- Pushed forwards by a piston, this piece squeezes two steel jaw tails together.
- Datum: the jaw pivot, on the piston's axis.
- Jaws open: each tail touches 85.6 mm behind the datum and 17.3 mm off the axis. Jaws shut: 83 mm behind and 6 mm off. The shut tails end at 89 mm, about 7 mm wide over both.
- Thrust 1,030 N. Each tail needs at least 1,250 N sideways when shut, with greased friction of 0.1. The tool must free itself when the thrust stops.
- At most 47 mm of travel, including some for flexing tails.
- Held in an aluminium piston by a 20 H7 socket, 16.4 mm deep, with its floor 136.4 mm behind the datum at rest.
- It passes inside a coil spring of 41.4 mm inner diameter.
- 1,500 a year, 5 to 60 °C.

The angle comes first. At 16 degrees a side, each tail gets 515 N x 2.51 = 1,290 N; at 18 degrees it would be about 1,170 N, too little. The stroke is 42 mm, and the tails then still have about 5 mm to the socket's floor. Sixteen degrees is well above the friction angle of 5.7, so the cone does not stick.

Sliding under load needs a hard skin over a tough core: 16MnCr5, turned, case-hardened, then ground in the cone and on the shank.

The mouth is 36.4 mm wide and catches the open tails with 0.9 mm to spare. A band 39 mm across stiffens it and clears the spring by 1.2 mm. Behind the band the outside tapers with the inside, leaving at least 2.3 mm of wall.

When shut, the tails bear inside the shank, where the piston supports it. The 20.06 mm shank presses in with 0.03 to 0.06 mm; warming to 60 °C costs about 0.01 mm of that.

CAD program (OpenSCAD, mm):

```openscad
// Cone. z = 0 is the mouth.

$fn = 96;

LEAD = 0.5;  // lead-in chamfers
HOLE_LEAD = 0.3;
SOCKET_D = 20;
CONE_ANGLE = 16;  // a side
CONE_MOUTH = 36.4;
CONE_SMALL = 9;
CONE_L = 54;  // leaves 5 mm of stroke past shut, for flexing tails and worn edges
CONE_D = 39;
CONE_BAND = 8;  // the band stiffens the mouth
CONE_WAIST = 37;
CONE_PRESS = 0.06;  // twice the bands of H7 and h5
CONE_DEPTH = (CONE_MOUTH - CONE_SMALL) / 2 / tan(CONE_ANGLE);
SHANK_D = SOCKET_D + CONE_PRESS;

// The cone's outer skin as [radius, z], from the mouth to the end of the shank.
function cone_outside() = [
    [CONE_D / 2 - HOLE_LEAD, 0],
    [CONE_D / 2, 2 * LEAD],
    [CONE_D / 2, CONE_BAND],
    [SHANK_D / 2, CONE_WAIST],
    [SHANK_D / 2, CONE_L - 2 * LEAD],
    [SHANK_D / 2 - LEAD, CONE_L]
];

module cone() {
    rotate_extrude()
        polygon(concat(
            [[CONE_MOUTH / 2, 0]],
            cone_outside(),
            [[CONE_SMALL / 2, CONE_L], [CONE_SMALL / 2, CONE_DEPTH]]
        ));
}

cone();
```
